Two ball bearings, 12 x 24 x 6 mm, carry a motor shaft that turns at up to 4,400 rpm. A tube 11 mm long, with a 21 mm bore, already keeps their outer rings apart. Your part does the same for the inner rings, 15.8 mm outside.

It matters most at assembly. The 12.005 mm shaft is pressed down through both bearings while a support holds the lower inner ring, and the press force must not cross the balls. Your part lies loose between the bearings at that moment, out of sight, and the shaft's tip, chamfered to 11 mm, has to find its way in. Afterwards it turns with the shaft and must not touch the outer tube. Some damp may reach it. Yearly need: 12,000, six to a machine.

The press force should run from ring to ring, so this is a plain sleeve, 11 mm long like the outer tube, with square ends. Its 15.8 mm outside matches the inner rings and stays off the seals. The load is light, so 6061-T6 serves, turned and parted from bar and then tumbled.

The bore is 12.2 mm, so the shaft slides through without a second press fit.

A bare sleeve could slip sideways and catch the shaft. A collar of 20.4 mm prevents this: inside the 21 mm tube it can move only 0.3 mm off centre. The bore's edge then lies at least 6.1 - 0.3 = 5.8 mm from the axis, outside the shaft tip's 5.5 mm. Once the shaft is in, the sleeve is off centre by 0.1 mm at most, so the collar runs about 0.2 mm clear of the tube. The collar is 2 mm wide and touches neither bearing.

CAD program (FreeCAD, mm):

```python
"""Inner spacer."""

import FreeCAD as App
import Part
from FreeCAD import Vector

BEARING_INNER_D = 15.8
SPACER_LONG = 11
INNER_SPACER_BORE, INNER_COLLAR_D, INNER_COLLAR = 12.2, 20.4, (1.5, 3.5)

# between the inner rings, so that the shaft is pressed in without loading the balls; its collar centres it
r, collar, (low, high) = BEARING_INNER_D / 2, INNER_COLLAR_D / 2, INNER_COLLAR
points = [
    (INNER_SPACER_BORE / 2, 0), (r, 0), (r, low), (collar, low), (collar, high), (r, high), (r, SPACER_LONG),
    (INNER_SPACER_BORE / 2, SPACER_LONG),
]
outline = Part.makePolygon([Vector(x, 0, z) for x, z in [*points, points[0]]])
spacer = Part.Face(outline).revolve(Vector(0, 0, 0), Vector(0, 0, 1), 360)

result = spacer
Part.show(result)
```
